- Roof of a balance's draught shield and rear tower.
- Datum: mid-plane (x), front of the corner posts (y, rearward), tower's top edge (z).
- Corner posts: tops at z 8.5, M3 threads at x ±92.5, y 5.7.
- Tower: y 162.7 to 257.7. Two steel brackets inside it, tops at z 1, take 2.9 mm screws from below at x ±73.5, y 224.7.
- Side doors: 3 mm glass, inner faces at x ±93.3, top edges at z 7.75; they slide rearward.
- Top door: 178.4 x 178 x 3 mm glass, 0.24 kg, front edge at y 4.7 when shut. It slides back 135.5 mm. A knob under it, 11 mm across and 17 mm behind its front edge, is its stop.
- A trim frame presses on from above, ceiling at z 14.5, and must hold without screws.
- Moulds may have one slide. 3,000 a year.

The roof has to guide three doors and hold a frame, so it carries many ribs on both faces. Injection-moulded ABS makes them in one shot, and all of them draw straight up or down, so no slide is needed.

A 2.5 mm plate carries everything. Its opening is 173 mm wide, so the top door rests on 2.7 mm at each side. The opening ends at y 162.7, where the knob meets it after 135.5 mm. Ribs guide the door's edges with 0.25 mm of play. Fully open, the door's centre is still about 28 mm ahead of the plate's rear edge, so it does not tip.

Walls below the plate form the inner sides of the side doors' grooves, and cross walls stand on the tower's front and rear. Two bosses reach down to the brackets.

Four barbs, 1 mm high and 20 mm long, hold the frame. Two low ribs keep its side rails from spreading off them.

The model, in CadQuery:

```python
"""Cap. Here the front of the corner posts is at y = 105.3 and the tower's top edge at z = 327."""

from math import radians, tan
import cadquery as cq

SIDES = (-1, 1)
M3_CLEAR = 3.4
PILOT = 2.3
WALL = 2.5
TOWER_Y = 268
TOWER_REAR = 363
TOWER_TOP = 327
COVER_W = 147
UPRIGHT_TOP = 328
CAP_SCREWS = [(s * COVER_W / 2, 330) for s in SIDES]
GLASS_PLAY = 0.25
DOOR_X = 93.3
DOOR_Y = 116
PANE_W = 178.4
LID_Y = 110
POST_X, POST_Y, POST_SCREW = (87, 96.4), 105.3, (92.5, 111)
CAP_Z = 338
FRAME_TOP = 344
OPENING_W, OPENING_Y = 173, 114
BARB, BARB_L, BARB_Z, BARB_X, BARB_Y, KEY_RIB = 1, 20, CAP_Z - WALL, 68, 351, 1.5  # the frame clips on to the cap


def prism(width, y0, y1, z0, z1, draft, x=0):
    """A block that narrows from z0 to z1."""
    way = 1 if z1 > z0 else -1
    plane = cq.Plane(origin=(x, (y0 + y1) / 2, z0), xDir=(1, 0, 0), normal=(0, 0, way))
    return cq.Workplane(plane).rect(width, y1 - y0).extrude(abs(z1 - z0), taper=draft)


def pegs(places, d, z0, z1, draft=2):
    """Bosses or cored holes from z0 to their tips at z1, where they are d across."""
    height = abs(z1 - z0)
    way = 1 if z1 > z0 else -1
    cone = cq.Solid.makeCone(
        d / 2 + height * tan(radians(draft)), d / 2, height, cq.Vector(0, 0, z0), cq.Vector(0, 0, way)
    )
    return cq.Workplane("XY").pushPoints(places).eachpoint(lambda loc: cone.moved(loc))


def box(x0, x1, y0, y1, z0, z1):
    return cq.Workplane("XY").box(x1 - x0, y1 - y0, z1 - z0, centered=False).translate((x0, y0, z0))


BARBS = [(s * BARB_X, POST_Y, -90) for s in SIDES] + [(s * POST_X[1], BARB_Y, 90 - 90 * s) for s in SIDES]

under, rib = CAP_Z - WALL, PANE_W / 2 + GLASS_PLAY + 1
side = DOOR_X - GLASS_PLAY

part = box(-POST_X[1], POST_X[1], POST_Y, TOWER_REAR, under, CAP_Z)
part = part.cut(box(-OPENING_W / 2, OPENING_W / 2, OPENING_Y, TOWER_Y, under, CAP_Z))

for s in SIDES:  # inner walls of the side doors' grooves, and guides of the top door
    part = part.union(prism(2.2, DOOR_Y + 4, TOWER_REAR, under, TOWER_TOP, 1, x=s * (side - 1.1)))
    part = part.union(prism(2, DOOR_Y, TOWER_REAR, CAP_Z, FRAME_TOP - WALL, 1, x=s * rib))
    part = part.union(
        prism(KEY_RIB, DOOR_Y, TOWER_REAR, CAP_Z, CAP_Z + 3, 1, x=s * (POST_X[1] - KEY_RIB / 2))
    )  # keeps the frame's rail from spreading

barb = (
    cq.Workplane("XZ")
    .polyline([(0, BARB_Z), (BARB, BARB_Z), (BARB, BARB_Z + 0.5), (0, CAP_Z)])
    .close()
    .extrude(BARB_L / 2, both=True)
)
for x, y, angle in BARBS:
    part = part.union(barb.rotate((0, 0, 0), (0, 0, 1), angle).translate((x, y, 0)))

for y in (TOWER_Y, TOWER_REAR - 2.2):
    part = part.union(prism(2 * side - 2, y, y + 2.2, under, TOWER_TOP, 1))
part = part.union(prism(OPENING_W, LID_Y - 2, LID_Y, CAP_Z, FRAME_TOP - WALL, 1))

part = part.union(pegs(CAP_SCREWS, 6, under, UPRIGHT_TOP, 1))
part = part.cut(pegs(CAP_SCREWS, PILOT, UPRIGHT_TOP, under, 0.5))

post_holes = (
    cq.Workplane("XY", origin=(0, 0, under))
    .pushPoints([(s * POST_SCREW[0], POST_SCREW[1]) for s in SIDES])
    .circle(M3_CLEAR / 2)
    .extrude(WALL)
)
result = part.cut(post_holes)
```
